Please design the soft parts of a toothbrush head that serves as a robot's body: a grip on both flanks, and a line of cleaning fingers down each side for the look.

The datum is the nose tip, on the underside. The hard head is 5.6 mm thick. Its flanks are arcs of 40.2 mm radius, widest at 17.2 mm from the nose, where they stand 7.25 mm off centre. They lean in by 6° toward the back. The head's edges are rounded, to 1.9 mm radius at the back and 0.3 mm at the underside. It will be recessed to suit your shape.

Bristle tufts reach these distances off centre: 3.5 mm at 9.4 from the nose, 4.1 at 14.0, 4.4 at 18.6, 4.0 at 23.2 and 2.9 at 27.8. The floor is 11 mm below the underside, and only bristles may touch it. Tape hides the back from 4 to 31 mm. A battery seat takes the back from 27 to 32 mm.

The robot vibrates at 150 Hz. We build 20,000 a year, and no mark left by making it should show.

Two separate bands would need two gates, both in sight. I join them with a bridge across the back at 20.5 mm, 3 mm wide and 1 mm deep, under the tape and clear of the battery seat. TPE enters in the middle of the bridge and runs both ways, as a second shot over the moulded head. The bridge also ties the bands together, so neither relies on its bond alone.

Each band runs from 8.8 to 29.9 mm and continues the head's outer surface. It is 1.8 mm thick at the underside and thins toward the back, where the flank leans in.

The five fingers a side are 4.6 mm apart, level with every second row of tufts. They taper from 2.3 to 1.8 mm so that they draw from the mould, and their roots clear the tufts by at least 0.2 mm. At 9.9 mm long they stop 1.1 mm above the floor. Rubber that touched it would drag and take load off the bristles.

The model, in build123d:

```python
"""Bands. A band with five fingers on each flank, and the bridge between them."""

import functools
from math import asin, cos, sin, sqrt
from build123d import *

HEAD_T = 5.6
HEAD_HALF = 7.25
WIDEST_X = 17.2
NOSE_R = 5.1
FLANK_DRAFT = 6.0
BACK_R = 1.9
RIM_R = 0.3
DRAFT = 1.0
BAND_FROM, BAND_TO = 8.8, 29.9
BAND_T = 1.8
BRIDGE_X, BRIDGE_W, BRIDGE_T, BRIDGE_DRAFT = 20.5, 3.0, 1.0, 20.0  # under the tape, it feeds and keys both bands
FINGER_X, FINGER_PITCH = 9.45, 4.6
FINGER_Y = (5.05, 5.65, 5.8, 5.4, 4.35)
FINGER_LENGTH = 9.9
FINGER_ROOT_D, FINGER_TIP_D = 2.3, 1.8
FLANK_R = ((WIDEST_X - NOSE_R) ** 2 + HEAD_HALF**2 - NOSE_R**2) / (2 * (HEAD_HALF - NOSE_R))
FINGERS = [(FINGER_X + k * FINGER_PITCH, y) for k, y in enumerate(FINGER_Y)]


def half_width(x):
    """Half the width of the head's underside, along its flank."""
    return HEAD_HALF - FLANK_R + sqrt(FLANK_R**2 - (x - WIDEST_X) ** 2)


@functools.cache
def brush_skin():
    """The outside of head and bands together, from the nose to behind the bands."""
    turn = asin((WIDEST_X - NOSE_R) / (FLANK_R - NOSE_R))
    blend = (NOSE_R - NOSE_R * sin(turn), NOSE_R * cos(turn))
    end = (BAND_TO + 2, half_width(BAND_TO + 2))
    with BuildPart() as skin:
        with BuildSketch():
            with BuildLine():
                ThreePointArc((blend[0], -blend[1]), (0, 0), blend)
                for side in (1, -1):
                    ThreePointArc((blend[0], side * blend[1]), (WIDEST_X, side * HEAD_HALF), (end[0], side * end[1]))
                Line(end, (end[0], -end[1]))
            make_face()
        extrude(amount=HEAD_T, dir=(0, 0, 1))
        draft(skin.faces().filter_by(GeomType.CYLINDER), Plane.XY, FLANK_DRAFT)
        for level, radius in ((-1, BACK_R), (0, RIM_R)):
            fillet(skin.faces().sort_by(Axis.Z)[level].edges().filter_by(GeomType.CIRCLE), radius)
        split(bisect_by=Plane.YZ.offset(BAND_TO), keep=Keep.BOTTOM)
    return skin.part


@functools.cache
def band_room():
    """The room that the far band takes out of the head's flank."""
    stations = (BAND_FROM, WIDEST_X, BAND_TO + 1)
    with BuildPart() as room:
        with BuildSketch():
            with BuildLine():
                inner = ThreePointArc(*[(x, half_width(x) - BAND_T) for x in stations])
                Polyline(inner @ 1, (stations[-1], 2 * HEAD_HALF), (BAND_FROM, 2 * HEAD_HALF), inner @ 0)
            make_face()
        extrude(amount=HEAD_T, dir=(0, 0, 1))
        draft(room.faces().filter_by(Axis.Z, reverse=True), Plane.XY, -DRAFT)
    return room.part


def bridge_room():
    """The channel across the head's back, from one band to the other."""
    with BuildPart(mode=Mode.PRIVATE) as room:
        with BuildSketch(Plane.XZ):
            with Locations((BRIDGE_X, HEAD_T)):
                Trapezoid(BRIDGE_W, BRIDGE_T, 90 - BRIDGE_DRAFT, rotation=180, align=(Align.CENTER, Align.MIN))
        extrude(amount=HEAD_HALF, both=True)
    return room.part


skin, room, bridge = brush_skin(), band_room(), bridge_room()
tip = FINGER_TIP_D / 2
with BuildPart() as finger:
    with BuildSketch(Plane.XZ):
        with BuildLine():
            flank = Line((FINGER_ROOT_D / 2, 0), (tip, tip - FINGER_LENGTH))
            TangentArc(flank @ 1, (0, -FINGER_LENGTH), tangent=(0, -1))
            Polyline((0, -FINGER_LENGTH), (0, 0), flank @ 0)
        make_face()
    revolve(axis=Axis.Z)
with BuildPart() as bands:
    add(room)
    mirror(about=Plane.XZ)
    add(bridge)
    add(skin, mode=Mode.INTERSECT)
    with Locations(*[(x, side * y) for x, y in FINGERS for side in (1, -1)]):
        add(finger.part)

result = bands.part
```
